Where two 8 mm steel links of a robot's scissor lift cross, a pin must be fixed in the inner link and let the outer one turn. From the inner link's inside face at 0, its 14 mm bore runs to 8 mm, a 12 mm lined bush in the outer link runs from 8.1 to 17.1 mm, and a 1 mm shim and a retaining ring follow; two M5 threads lie in the inner link at ±16 mm along its length. The pin carries 3.15 kN along the links at 13.1 mm, the outer link's middle, a motor leaves only 15 mm of room inside the inner link, and 2,000 pins are needed a year.

The load hangs outside its support: 3.15 kN, 9 mm from the middle of one link to that of the other, makes 29 N m. An 8 mm press seat would soon work loose under that alone, and the motor leaves no room for a shaft across to the other side. So the seat takes the shear, and a flange takes the moment.

- The flange is 44 mm across and 5 mm thick. Its two screws lie along the link, in the plane of the moment; the far one sees about 29 / 0.038 = 760 N.
- The seat is 14.025 mm, a light press fit in a steel eye.
- The journal is 11.97 mm, with a groove for a standard circlip.

At the journal's root the stress is 3,150 x 5.1 / 168 = 96 MPa. 42CrMo4 bears that easily and grinds well. The pin is turned from a slug, then seat and journal are ground.

The model, in CadQuery:

```python
"""Centre pin. The seat takes the shear, and the screwed flange the moment of the overhung link."""

import math
import cadquery as cq

CLEAR = {3: 3.4, 4: 4.5, 5: 5.5, 6: 6.6, 12: 12.5}  # ISO 273, medium; M12 is closer
LEAD_IN = 0.5
LINK_PRESS = 0.025
RUNNING = 0.03
BUSH_L = 9
LINK_T = 8
LINK_BORE = 14
PIN_D = 12
SHIM, SIDE_PLAY, END_PLAY = 1, 0.1, 0.2  # shims are picked to suit the plate's thickness
CENTRE_FLANGE_D, CENTRE_FLANGE_T, CENTRE_SCREW_R = 44, 5, 16
PIN_TAIL = 3.2


def polar(r, angles):
    return [(r * math.cos(math.radians(a)), r * math.sin(math.radians(a))) for a in angles]


CENTRE_SCREWS = polar(CENTRE_SCREW_R, (0, 180))


def turned(outside):
    """Revolves about Z; the profile is (radius, z) with z rising."""
    points = [(0, outside[0][1]), *outside, (0, outside[-1][1])]
    return cq.Workplane("XZ").polyline(points).close().revolve(360, (0, 0, 0), (0, 1, 0))


def journal(z0, length):
    """The profile of a 12 mm pivot from z0 on: bushes, shim, DIN 471 groove and tail."""
    r, groove = (PIN_D - RUNNING) / 2, z0 + SIDE_PLAY + length + SHIM + END_PLAY
    return [
        (r, z0),
        (r, groove),
        (5.75, groove),
        (5.75, groove + 1.1),
        (r, groove + 1.1),
        (r, groove + PIN_TAIL),
        (r - LEAD_IN, groove + PIN_TAIL + LEAD_IN),
    ]


def link_seat(z0):
    """The seat of an inner link from z0 on, and the journal of the outer link beyond it."""
    r = (LINK_BORE + LINK_PRESS) / 2
    return [(r, z0), (r, z0 + LINK_T - LEAD_IN), (r - LEAD_IN, z0 + LINK_T), *journal(z0 + LINK_T, BUSH_L)]


CENTRE_PIN = [
    (CENTRE_FLANGE_D / 2 - LEAD_IN, -CENTRE_FLANGE_T),
    (CENTRE_FLANGE_D / 2, LEAD_IN - CENTRE_FLANGE_T),
    (CENTRE_FLANGE_D / 2, 0),
    *link_seat(0),
]

screw_holes = (
    cq.Workplane("XY")
    .pushPoints(CENTRE_SCREWS)
    .circle(CLEAR[5] / 2)
    .extrude(-CENTRE_FLANGE_T)
)

pin = turned(CENTRE_PIN).cut(screw_holes)

result = pin
```
